The left side plate holds the moulded case of a 22 kg indoor circuit breaker on the switchboard's rails, and is earthed. Datum: x back from the case's front, y outward from its side, z up from the rails.
- Case: M4 inserts at y -8, z 14 and 218.5, on floors at x 6 and 103.
- Rails: M6 at x 4 and 104, y 13.5.
- Hood: 6 mm pegs at x 31 and 79, z 268.5; vents from z 280.5.
- Lifting grip, 60 long about x 55: 4 mm pins at y 6.5, z 240.5; 220 N upward.
- Interlock kit: 4 mm holes at x/z 8/106.5, 50/106.5, 14/207.3, 50/207.3; lever at x 0 to 24, z 151 to 171.
- Live bars: 14 mm away, straight. They leave the case at x 107, y -10, z 50.5 to 58.5 and 139.2 to 147.2.
- Earth, welded to the plate as separate pieces: an M8 stud outside at x 55, z 48, for the switchboard's lead; a 6.3 mm tab inside at x 8, z 58, for the wire that bonds the mechanism.
We need 4,000 a year.

The plate carries weight, conducts to earth and wraps round a case, so it is folded sheet: DC01 steel, 2 mm. At 4,000 a year a progressive die pierces, embosses and bends it.

Four tabs, 14 wide, fold onto the insert floors and are countersunk, so the screws end flush. The foot folds outward to the rail bolts. Half the weight, 108 N at 12.5 mm from the plate's middle, gives 6 x 1350 / (92 x 2²) = 22 MPa in the fold.

Two ears for the grip are folded out of the plate itself. Each takes half of the 220 N.

The rear edge has two cut-outs 15.3 deep. A straight edge at x 101 would pass the bars at √(6² + 10²) = 11.7 mm; now about 19 mm is left. The front notch clears the interlock's lever, and the top stops at the vents. The peg slots are 8 high and 6.5 wide, so the hood's height may vary. Two ribs run above the foot.

CAD program (build123d, mm):

```python
"""Left side plate."""

from functools import cache
from math import acos, atan2, cos, degrees, dist, radians, sin
from build123d import *

def polar(radius, angle, about=(0, 0)):
    return (about[0] + radius * cos(radians(angle)), about[1] + radius * sin(radians(angle)))


def heading(a, b):
    return degrees(atan2(b[1] - a[1], b[0] - a[0]))


sides = (-1, 1)  # the two ways from a middle, along x or z
draft_angle = 0.5  # default of drafted(); the ribs take 45
pole_pitch = 70
half_width = 1.5 * pole_pitch
height = 318
case_depth = 107
recess_depth = 6
rear_recess_depth = 4
sheet, sheet_bend = 2, 1
plate_rear, plate_top, plate_neck, plate_middle = 101, 280.5, 9, 55
foot_x, foot_length, foot_edge = 54, 120, 128.5
foot_hole, foot_pitch = 7, (100, 237)  # for M6
tab_width, tab_z, relief = 14, (14, 218.5), 3
tab_end, tab_screw_y = 90, 97
sunk_hole, sunk_head = 6.4, 8.96  # for ISO 10642 M4 in sheet of 2
notch_z, notch_depth, plate_corner, tab_corners = (149.5, 172.5), 27, 4, (3.5, 2)  # the last: beside the front and the rear tabs
cutout_z, cutout_floor, cutout_halves, cutout_corners = (65, 153.7), 85.7, (24, 29.7), (10, 5)  # at the floor, at the mouth
bead_x, bead_z, bead_length, bead_width, bead_height = 56, (21, 31), 78, 4, 1
interlock_hole, interlock_holes = 4, ((8, 106.5), (50, 106.5), (14, 207.3), (50, 207.3))
hood_pegs, peg_slot = [(plate_middle + s * 24, 268.5) for s in sides], (8, 6.5)
grip_z = 240.5
grip_length = 60
grip_hub = 4.5
ear_width, ear_bend, ear_window = 10, 1.5, (18, 16)
ear_inner = grip_length / 2 + 0.5
ear_root = ear_inner + sheet + ear_bend
grip_pin_d = 4


def outline(*corners):
    """A polygon of corners (u, v), or (u, v, radius) where they are round."""
    points = [c[:2] for c in corners]
    if sum(a[0] * b[1] - a[1] * b[0] for a, b in zip(points, points[1:] + points[:1])) < 0:
        points.reverse()
    with BuildSketch() as shape:
        Polygon(*points, align=None)
        for u, v, radius in (c for c in corners if len(c) == 3):
            fillet(shape.vertices().sort_by_distance((u, v, 0))[0], radius)
    return shape.sketch


def panel(u0, u1, v0, v1, radius=0):
    return panes(abs(u1 - u0), abs(v1 - v0), ((u0 + u1) / 2, (v0 + v1) / 2), radius=radius)


def panes(width, length, *centres, radius=0):
    with BuildSketch() as shape:
        with Locations(*(centres or [(0, 0)])):
            if radius:
                RectangleRounded(width, length, radius)
            else:
                Rectangle(width, length)
    return shape.sketch


def discs(d, *centres):
    with BuildSketch() as shape:
        with Locations(*(centres or [(0, 0)])):
            Circle(d / 2)
    return shape.sketch


def web(*eyes):
    """The taut outline round circles (u, v, radius), given in their order round it."""
    eyes = list(eyes)
    if sum(a[0] * b[1] - a[1] * b[0] for a, b in zip(eyes, eyes[1:] + eyes[:1])) < -1e-6:
        eyes.reverse()
    pairs = list(zip(eyes, eyes[1:] + eyes[:1]))
    normals = [heading(a, b) - degrees(acos((a[2] - b[2]) / dist(a[:2], b[:2]))) for a, b in pairs]
    with BuildSketch() as shape:
        with BuildLine():
            for (a, b), here, onward in zip(pairs, normals, normals[1:] + normals[:1]):
                Line(polar(a[2], here, a), polar(b[2], here, b))
                CenterArc(b[:2], b[2], here, (onward - here) % 360)
        make_face()
    return shape.sketch


def band(thickness, radius, *points):
    """The edge view of a bent strip along its middle line; radius is the inside one."""
    ways = [heading(a, b) for a, b in zip(points, points[1:])]
    left, right = [], []
    for point, before, after in zip(points, ways[:1] + ways, ways + ways[-1:]):
        bend = (after - before + 180) % 360 - 180
        for edge, side in ((left, 1), (right, -1)):
            corner = polar(thickness / 2 / cos(radians(bend / 2)), before + bend / 2 + side * 90, point)
            edge.append((*corner, radius + thickness * (side * bend < 0)) if bend else corner)
    return outline(*right, *reversed(left))


def prism(sketch, plane, start, end):
    """The sketch on that plane, extruded from start to end along its normal: a solid for each of its faces."""
    return [Solid.extrude(face, plane.z_dir * (end - start)) for face in (plane.offset(start) * sketch).faces()]


def drafted(sketch, plane, start, end, angle=draft_angle):
    """The same, narrowing toward its end by the draft."""
    neutral = Plane(plane.offset(start).origin, z_dir=plane.z_dir * (end - start))
    return [solid.draft(solid.faces().filter_by(plane, reverse=True), neutral, angle) for solid in prism(sketch, plane, start, end)]


FRONT, SIDE, PLAN, CUT = Plane.YZ, Plane.XZ, Plane.XY, Mode.SUBTRACT  # sketches in (y, z), (x, z) and (x, y)
rear_tab_x = case_depth - rear_recess_depth


@cache
def make_right_side_plate():
    """Its inner face lies on y = 0."""
    bend = sheet + sheet_bend
    front_tab, rear_tab = recess_depth + sheet_bend, rear_tab_x - sheet_bend
    gap = tab_width / 2 + relief
    low, high = tab_z
    notch = [(x, z, plate_corner) for x, z in ((0, notch_z[1]), (notch_depth, notch_z[1]), (notch_depth, notch_z[0]), (0, notch_z[0]))]
    front_edge = [(0, plate_top, plate_corner), (0, high + gap, tab_corners[0]), (plate_neck + 1, high + gap), (plate_neck + 1, high - gap), (0, high - gap, tab_corners[0]),
                  *notch, (0, low + gap, tab_corners[0]), (plate_neck, low + gap)]
    flank = list(zip((cutout_floor, plate_rear), cutout_halves, cutout_corners))
    rear_edge = [(x, z + s * half, radius) for z in cutout_z for s in sides for x, half, radius in flank[::s]]
    reliefs = [z + s * (tab_width + relief) / 2 for z in tab_z for s in sides]
    with BuildPart() as plate:
        with BuildSketch(SIDE) as blank:
            add(outline((plate_neck, bend), (plate_rear, bend), *rear_edge, (plate_rear, plate_top, plate_corner), *front_edge))
            add(discs(relief, *[(x, z) for z in reliefs for x in (plate_neck + (z > notch_z[0]), plate_rear)]), mode=CUT)
            for z in (low + gap, high - gap, high + gap):
                fillet(blank.vertices().sort_by_distance((plate_rear, z, 0))[0], tab_corners[1])
            for z in tab_z:
                add(panel(front_tab, rear_tab, z - tab_width / 2, z + tab_width / 2))
            for s in sides:
                root, end, z0, z1 = plate_middle + s * ear_root, plate_middle + s * (ear_root - ear_window[0]), grip_z - ear_window[1] / 2, grip_z + ear_window[1] / 2
                add(outline((root, z0), (end, z0, plate_corner), (end, z1, plate_corner), (root, z1)), mode=CUT)
            add(discs(interlock_hole, *interlock_holes), mode=CUT)
            with Locations(*hood_pegs):
                SlotOverall(*peg_slot, rotation=90, mode=CUT)
        extrude(amount=sheet)
        # Foot
        add(prism(band(sheet, sheet_bend, (-sheet / 2, bend + 0.5), (-sheet / 2, sheet / 2), (-bend - 1, sheet / 2)), FRONT, plate_neck, plate_rear))
        add(prism(panel(foot_x - foot_length / 2, foot_x + foot_length / 2, half_width - foot_edge, -bend - 0.5, plate_corner), PLAN, 0, sheet))
        add(prism(discs(foot_hole, *[(foot_x + s * foot_pitch[0] / 2, half_width - foot_pitch[1] / 2) for s in sides]), PLAN, 0, sheet), mode=CUT)
        # Tabs round the case
        for z in tab_z:
            for root, way in ((front_tab, -1), (rear_tab, 1)):
                x = root + way * (sheet_bend + sheet / 2)
                add(prism(band(sheet, sheet_bend, (root - way, -sheet / 2), (x, -sheet / 2), (x, half_width - tab_end)), PLAN, z - tab_width / 2, z + tab_width / 2))
                with Locations(Plane((root + way * bend, half_width - tab_screw_y, z), z_dir=(way, 0, 0))):
                    Cylinder(sunk_hole / 2, 2 * sheet, mode=CUT)
                    Cone(sunk_head / 2 - sheet, sunk_head / 2, sheet, align=(Align.CENTER, Align.CENTER, Align.MAX), mode=CUT)
        # Ears of the lifting grip
        pivot = (-sheet - grip_hub, grip_z)
        for s in sides:
            x = plate_middle + s * (ear_inner + sheet / 2)
            add(prism(band(sheet, ear_bend, (plate_middle + s * (ear_root + 1), -sheet / 2), (x, -sheet / 2), (x, pivot[0])), PLAN, grip_z - ear_width / 2, grip_z + ear_width / 2))
            with BuildSketch(FRONT.offset(x)):
                add(discs(ear_width, pivot))
                add(panel(pivot[0], 0, 0, height), mode=CUT)
            extrude(amount=sheet / 2, both=True)
            add(prism(discs(grip_pin_d + 0.3, pivot), FRONT, x - sheet / 2, x + sheet / 2), mode=CUT)
        # Two embossed ribs
        ribs = [web(*[(bead_x + s * (bead_length - bead_width) / 2, z, bead_width / 2) for s in sides]) for z in bead_z]
        for rib in ribs:
            add(drafted(rib, SIDE, sheet, sheet + bead_height, 45))
            add(drafted(rib, SIDE, 0, bead_height, 45), mode=CUT)
    return plate.part


with BuildPart() as plate:
    add(make_right_side_plate())
    mirror(about=SIDE, mode=Mode.REPLACE)

result = plate.part
```
